Background: a stiff plastic shell wraps a patient's thigh and is the part that everyone sees. It needs a soft outer face. Angles count round the thigh from its outer side toward the back; heights from the shell's middle.

- Shell: outside radius 76 mm, 126 high, from -90.6 to 176.6 degrees, corners of 24 mm. A sewn edging runs round the same outline and is stitched to this part.
- A metal hoop is riveted straight on the shell and must touch it: 64 high, from -27 to 90 degrees. Worn, its middle lies 4 mm above the shell's. The other leg takes the same shell upside down, so measured on the shell the hoop's middle lies 4 mm above on one leg and 4 below on the other.
- Four strap rivets of 4 mm pass through to the shell, at -35.6 and 102.6 degrees, 30 mm above and below the middle.
- The shell flexes open each time it is put on.
- 200 a year, for left and right legs.

The shell carries the load, so this is only a skin: fabric, 1 mm thick, cut flat, laid round the shell and glued to it. The glue must run right up to the edge of the window described below, which no edging holds. The skin follows the shell's outline and runs 8 mm past it all round, to about 373 x 142 mm laid flat, and the edging closes its rim. Cut to the outline itself, about 357 x 126 mm, the cloth would end just where the 10 mm edging begins, which leaves nothing to stitch. With the 8 mm, the seam lies in the edging and clear of the plastic. The edging is 3 mm thick and level with the skin, so I ask its designer for a slot along its inner edge, 1 mm wide and 8 mm deep, midway in that thickness. Past the shell's edge the cloth dips 1 mm into the slot; it is drawn without the dip. Cloth bends with the shell each time it opens.

The hoop must bear on plastic, not on cloth that would creep and loosen its rivets. I therefore cut a window for it. The hoop's edges lie up to 32 + 4 = 36 mm from the middle, on one side or the other according to the leg. A window 74 high, centred, clears both positions by 1 mm, and it runs 1 degree past each end of the hoop. One pattern then serves both legs, at the price of a strip of bare shell up to 9 mm wide beside the hoop.

Four 4.2 mm holes let the strap rivets through without dragging threads.

The part in build123d (millimetres):

```python
"""Thigh cuff cover."""

import math
from build123d import *

CELL = (38, 64, 7)
WEB_T = 1.5
COVER_T = 1
BORDER = 10
SEAM_ALLOWANCE = 8  # cloth past the shell's outline, to be stitched into the edging
THIGH_CUFF = dict(r=77, h=146, drop=4, span=(-98, 184), corner=34, straps=30)
HOOP_SPAN = (-27, 90)
HOOP_CORNER = 6
STRAP_RIVET = (4, 7, 1.2, 6)
STRAP_RIVET_IN = 9
RIVET_PLAY = 0.2
SHORT_STRAP = (-29, -30)
LONG_STRAP = (96, 116)


def polar(r, angle, at=(0, 0)):
    return at[0] + r * math.cos(math.radians(angle)), at[1] + r * math.sin(math.radians(angle))


def corners(size, at=(0, 0)):
    return [(at[0] + i * size[0] / 2, at[1] + j * size[1] / 2) for i, j in ((-1, -1), (1, -1), (1, 1), (-1, 1))]


def outline(circles, inset=0.0):
    """The face round a row of circles, inset evenly."""
    normals = [math.degrees(math.atan2(b[1] - a[1], b[0] - a[0]) - math.acos((a[2] - b[2]) / math.dist(a[:2], b[:2])))
               for a, b in zip(circles, circles[1:] + circles[:1])]
    edges = []
    for k, (x, y, r) in enumerate(circles):
        come, go, following = normals[k - 1], normals[k], circles[(k + 1) % len(circles)]
        sweep = (go - come) % 360 if r > 0 else -((come - go) % 360)
        edges.append(Edge.make_three_point_arc(*(polar(r - inset, come + sweep * f, (x, y)) for f in (0, 0.5, 1))))
        edges.append(Edge.make_line(polar(r - inset, go, (x, y)), polar(following[2] - inset, go, following)))
    return Face(Wire(edges))


def disc(d, at=(0, 0)):
    return Face(Wire.make_circle(d / 2)).moved(Pos(*at))


def rect(size, at=(0, 0), r=0.0):
    if r:
        return outline([(*p, r) for p in corners((size[0] - 2 * r, size[1] - 2 * r), at)])
    return Face(Wire.make_polygon(corners(size, at)))


def pad(faces, z0, z1, on=Plane.XY, mode=Mode.ADD):
    """Extrudes sketch faces between two levels of a plane."""
    faces = faces if isinstance(faces, list) else [faces]
    return extrude([f.moved(on.location * Pos(0, 0, z0)) for f in faces], amount=z1 - z0, dir=on.z_dir, mode=mode)


def pocket(faces, z0, z1, on=Plane.XY):
    pad(faces, z0, z1, on, Mode.SUBTRACT)


def holes(points, d, z0, z1, on=Plane.XY):
    pocket([disc(d, p) for p in points], z0, z1, on)


ALONG_X = Plane((0, 0, 0), x_dir=(0, 1, 0), z_dir=(1, 0, 0))  # sketch (y, z), level x


def radial(angle):
    """A plane through the Z axis that faces this way: sketch (across, z)."""
    return Plane(Rot(0, 0, angle) * ALONG_X.location)


def rolled_strip(span, height, corner, r, t, level=0.0, mode=Mode.ADD):
    """Adds a strip rolled to the outside radius r about Z, with round corners."""
    half = height / 2
    skin = Face.revolve(Edge.make_line((*polar(r, span[0]), -half), (*polar(r, span[0]), half)), span[1] - span[0], Axis.Z)
    lead = corner / 2 / r
    reach = r * math.sin(lead)
    for end, way in zip(span, (-1, 1)):
        facing = Rot(0, 0, end - way * math.degrees(lead)) * ALONG_X.location
        offcut = rect((2 * corner, 3 * half), (way * corner / 2, 0)) - rect((4 * corner, 2 * half + 0.4), (way * (reach + 0.2 - 2 * corner), 0), corner)
        skin = (skin - Solid.extrude(offcut.face().moved(Pos(0, 0, r / 2)), (0, 0, r)).moved(facing)).face()
    thicken(skin.moved(Pos(0, 0, level)), amount=t if skin.normal_at().dot(skin.center()) < 0 else -t, mode=mode)


def within_border(cuff, allowance=0):
    """The shell's outline, grown by an allowance."""
    width = BORDER - allowance
    border = math.degrees(width / cuff["r"])
    return (cuff["span"][0] + border, cuff["span"][1] - border), cuff["h"] - 2 * width, cuff["corner"] - width


def strap_rivets(cuff):
    along = math.degrees(STRAP_RIVET_IN / (cuff["r"] + WEB_T / 2))
    return [(angle, k * cuff["straps"]) for angle in (SHORT_STRAP[0] - along, LONG_STRAP[0] + along) for k in (-1, 1)]


def rivet_holes(rivets, size, r):
    for angle, z in rivets:
        holes([(0, z)], size[0] + RIVET_PLAY, r / 2, r + 1, radial(angle))


cuff = THIGH_CUFF

with BuildPart() as cover:
    rolled_strip(*within_border(cuff, SEAM_ALLOWANCE), cuff["r"], COVER_T)
    rolled_strip((HOOP_SPAN[0] - 1, HOOP_SPAN[1] + 1), CELL[1] + 2 + 2 * abs(cuff["drop"]), HOOP_CORNER, cuff["r"] + 1, COVER_T + 2, mode=Mode.SUBTRACT)
    rivet_holes(strap_rivets(cuff), STRAP_RIVET, cuff["r"])

result = cover.part
```
